Cover the motor and cable box on a welding robot's turret against spatter and knocks; sealing isn't needed. Datum: the flat deck at the turning axis, x forward, y left, z up.

- Motor: 130 square at x −102, y 0, 120 high, then a round cap, 101 across, up to 152.
- Cable box: x −27 to 28, y −86 to −60, 144 high. Its plugs must be reachable from the right.
- Deck threads: M5 at x −197, −110 and −35, on y −121 and y 85.
- Right face, y −110: a flat service panel with M3 screws at (x, z) −106, 15; 22, 15; 22, 125; −106, 112. Also an M25 cable elbow at −172, 68, and a place for a cable-tie mount.
- Left face, y 74: a grommet for a 40 hole at 0, 112.
- Free deck: x −216 to 44.

600 a year.

One folded sheet replaces a welded hood: 2 mm DC01, laser-cut, seven bends, powder coated.

The roof rises 6° from 150 at the rear to 175 at the front. It clears the motor's cap by about 2 mm. A 36 mm bevel joins roof and right side and carries two M3 threads for the tie mount. Under a level roof of 150, that bevel would come down on the 144 high cable box.

Both sides end in outward feet, 16 wide, with three 5.5 holes each. The screws are then reached from above. The end walls have no feet and stop 1 mm above the deck.

The right side has a window 115 long and up to 102 high, so a hand reaches the four plugs on the cable box's right and rear faces. It misses the three on the left face: the gap between box and motor is only some 20 mm, even at the motor's chamfered corner. No window in the right side can mend that, so the brief's need is met for only four plugs of the seven. Nor can the three simply move to the box's right face: it has 24 mm to the service panel, and the thickest cable, 15 mm, turned aside behind its 14 mm plug, takes at least 29. The choice is the lead engineer's. Either the cover comes off for these three, once the cables through its walls are undone, and the service manual says so; or box and cables are laid out anew, so that a hand at the window reaches all seven. Four M3 threads round the window are tapped straight into the sheet, enough for a light panel. The 25.4 and 40 holes take elbow and grommet.

CAD program (OpenSCAD, mm):

```openscad
// Turret cover. The deck lies on z = 188 here, so each z is 188 more than in the brief.

$fn = 96;
eps = 0.01;

CLEAR_5 = 5.5;

TURRET_DECK = 188;
HOOD_T = 2;
HOOD_L = 240;
HOOD_SLOPE = 6;
HOOD_REAR = -208;
HOOD_Z = 338;
HOOD_FOOT = 16;
HOOD_BEVEL = 36;
// outer faces and outer radius
HOOD_RIGHT = 110;
HOOD_LEFT = 74;
HOOD_BEND = 2 * HOOD_T;
HOOD_SCREW_X = [-197, -110, -35];
FOOT_R = 4;
WELD_EXIT = [-172, 256, 25.4];  // x, z, diameter
MOTOR_PORT = [0, 300, 40];
HOOD_WINDOW = [[-100, 207], [15, 207], [15, 309], [-100, 297]];
WINDOW_R = 8;
PANEL_HOLES = [[-106, 203], [22, 203], [22, 313], [-106, 300]];
THREAD_D = 3;
HOOD_SPARES = [[45, 18], [80, 18]];  // screws blank two threads for a cable tie's mount

cos_slope = cos(HOOD_SLOPE);
sin_slope = sin(HOOD_SLOPE);
start = 1;  // the bends stop short of the corners
length = HOOD_L - 2;
low = TURRET_DECK + HOOD_BEND;
run = length * cos_slope;
left = HOOD_BEND - HOOD_LEFT;
right = HOOD_RIGHT - HOOD_BEND - HOOD_BEVEL;
rear_h = HOOD_Z - HOOD_BEND - TURRET_DECK - 1;
slant = HOOD_BEVEL * sqrt(2);


module sheet() {
    linear_extrude(HOOD_T) children();
}

// A quarter or less of a tube's wall along x, reaching eps into the sheets at both ends.
module bend(width, angle, centre) {
    way = sign(angle);
    sweep = abs(angle);
    steps = 24;
    function on_arc(r, a) = [r * sin(a), centre - way * r * cos(a)];
    function arc(r) = [
        on_arc(r, 0) - [eps, 0],
        for (i = [0:steps]) on_arc(r, sweep * i / steps),
        on_arc(r, sweep) + eps * [cos(sweep), way * sin(sweep)]
    ];
    inner = arc(HOOD_BEND - HOOD_T);
    rotate([90, 0, 90])
        linear_extrude(width)
            polygon(concat(arc(HOOD_BEND), [for (i = [len(inner) - 1:-1:0]) inner[i]]));
}

// Bends the children up (or down, if the angle is negative) to the left of an edge.
module flange(from, to, angle) {
    edge = to - from;
    centre = angle > 0 ? HOOD_BEND : HOOD_T - HOOD_BEND;
    translate([from.x, from.y, 0])
        rotate([0, 0, atan2(edge.y, edge.x)]) {
            bend(norm(edge), angle, centre);
            translate([0, 0, centre])
                rotate([angle, 0, 0])
                    translate([0, 0, -centre])
                        children();
        }
}

// A side wall that begins that far under the top; way is 1 if its edge runs toward the front.
module side(way, drop, port, window = []) {
    x0 = HOOD_REAR + start * cos_slope + drop * sin_slope;
    z0 = HOOD_Z + start * sin_slope - drop * cos_slope;
    back = HOOD_REAR + start * cos_slope + HOOD_BEND * sin_slope;

    function at(p) =
        let (along = (p[0] - x0) * cos_slope + (p[1] - z0) * sin_slope)
        [way > 0 ? along : length - along,
         (p[0] - x0) * sin_slope - (p[1] - z0) * cos_slope];

    first = at([way > 0 ? back : back + run, low]);
    last = at([way > 0 ? back + run : back, low]);

    sheet() difference() {
        polygon([[0, 0], [length, 0], last, first]);
        translate(at(port)) circle(d = port[2]);
        if (len(window) > 0)
            offset(r = WINDOW_R) offset(delta = -WINDOW_R)
                polygon([for (p = window) at(p)]);
    }
    flange(first, last, -90)
        sheet() difference() {
            hull() {
                square([run, HOOD_FOOT - FOOT_R]);
                for (x = [FOOT_R, run - FOOT_R])
                    translate([x, HOOD_FOOT - FOOT_R]) circle(r = FOOT_R);
            }
            for (x = HOOD_SCREW_X)
                translate([way > 0 ? x - back : back + run - x, HOOD_FOOT / 2 + 1])
                    circle(d = CLEAR_5);
        }
}

// An end wall; way is 1 if its edge runs toward the right.
module end_wall(way, height) {
    width = right - left - 2;
    reach = HOOD_BEVEL + 2;
    corners = [[0, 0], [width, 0], [width + reach, reach], [width + reach, height], [0, height]];
    sheet()
        polygon([for (p = corners) [way > 0 ? p.x : width - p.x, p.y]]);
}

module bevel() {
    sheet() difference() {
        square([length, slant]);
        for (p = HOOD_SPARES)
            translate([p.x - start, p.y]) circle(d = THREAD_D);
    }
    flange([0, slant], [length, slant], 45)
        side(1, HOOD_BEND + HOOD_BEVEL, WELD_EXIT, HOOD_WINDOW);
}

// The top lies on its outer face, with z into the hood.
module hood_panel() {
    sheet()
        translate([0, left]) square([HOOD_L, right - left]);
    flange([start + length, left], [start, left], 90)
        side(-1, HOOD_BEND, MOTOR_PORT);
    flange([start, right], [start + length, right], 45)
        bevel();
    flange([HOOD_L, right - 1], [HOOD_L, left + 1], 90 + HOOD_SLOPE)
        end_wall(-1, rear_h + HOOD_L * sin_slope);
    flange([0, left + 1], [0, right - 1], 90 - HOOD_SLOPE)
        end_wall(1, rear_h);
}

module hood() {
    difference() {
        translate([HOOD_REAR, 0, HOOD_Z])
            rotate([180, -HOOD_SLOPE, 0])
                hood_panel();
        for (p = PANEL_HOLES)
            translate([p.x, -HOOD_RIGHT - eps, p.y])
                rotate([-90, 0, 0])
                    cylinder(d = THREAD_D, h = HOOD_T + 2 * eps);
    }
}

hood();
```
